Each leg of a wheeled floor frame of up to 400 kg ends in a hollow tip, and this part closes the tip's rear and outer sides, where it takes the knocks from door frames. Take as datum the tip's outer rear corner at mid-height, x forward and y outward: the leg, a stainless box tube 100 mm high, ends at x = 0 with its outer face at y = -130; a castor housing butts against the rear side from behind, from z = -50 to +11; a 2 mm flared wall arrives at 45° and ends at x = 236.6, y = -3.4; and two 2 mm cover plates lie inside, flush with z = ±50. All are welded to it, the frame is wiped down daily, and 40 are needed a year for left and right tips.

The part must close two sides at right angles, weld to stainless neighbours and stand knocks and wiping. I cut it by laser from 2 mm 304 sheet and fold it once, so the exposed corner is a bend and not a weld.

- The short side is 130 mm and ends at the leg's outer face, where it is welded.
- The long side is 238 mm. It runs just past the flared wall, whose edge meets its inner face and leaves a corner for the weld bead.
- The height is 100 mm, flush with the leg. The cover plates sit inside, so the outer side shows no plate edges.
- The inside radius equals the sheet, 2 mm.

There are no holes, and the part is symmetrical about its mid-height. Turned over, the same piece fits the other leg.

The part in build123d (millimetres):

```python
"""Tip side."""

from build123d import *

TUBE_W = 50
TUBE_H = 100
BASE_HALF = 800
LEG_INNER = 620
LEG_OUTER = LEG_INNER + TUBE_W
BASE_SHEET = 2
TIP_L = 240
PAD_W = BASE_HALF - LEG_OUTER
X, Y, Z = Vector(1, 0, 0), Vector(0, 1, 0), Vector(0, 0, 1)


def both(half, about=0):
    return (about - half, about + half)


def outline(points, radii=()):
    """A closed polygon; radii are pairs of a corner's number and its radius."""
    with BuildSketch() as shape:
        Polygon(*points, align=None)
        for corner, radius in radii:
            fillet(shape.vertices().sort_by_distance((*points[corner], 0))[0], radius)
    return shape.sketch


def folded(points, t, r):
    """The section of a bent sheet: one face runs through the points, the metal lies to their right, r is the inside radius."""
    ways = [(Vector(b) - Vector(a)).normalized() for a, b in zip(points, points[1:])]
    right = [way.cross(Z) for way in ways]
    mitres = [right[0], *((a + b) / (1 + a.dot(b)) for a, b in zip(right, right[1:])), right[-1]]
    other = [(p[0] + t * m.X, p[1] + t * m.Y) for p, m in zip(points, mitres)]
    radii = []
    for k, (a, b) in enumerate(zip(ways, ways[1:]), 1):
        outside = a.cross(b).Z < 0
        radii += [(k, r + t * outside), (-1 - k, r + t * (not outside))]
    return outline([*points, *other[::-1]], radii)


def prism(shape, way, span, mode=Mode.ADD):
    """Extrudes a sketch along x (drawn in y, z), y (drawn in x, z) or z, from one coordinate to another."""
    plane = Plane.YZ if way == X else Plane.XZ if way == Y else Plane.XY
    extrude(Pos(way * span[0]) * (plane * shape), amount=span[1] - span[0], dir=way, mode=mode)


with BuildPart() as side:
    prism(folded([(0, -PAD_W), (0, 0), (TIP_L - BASE_SHEET, 0)], BASE_SHEET, BASE_SHEET), Z, both(TUBE_H / 2))

result = side.part
```
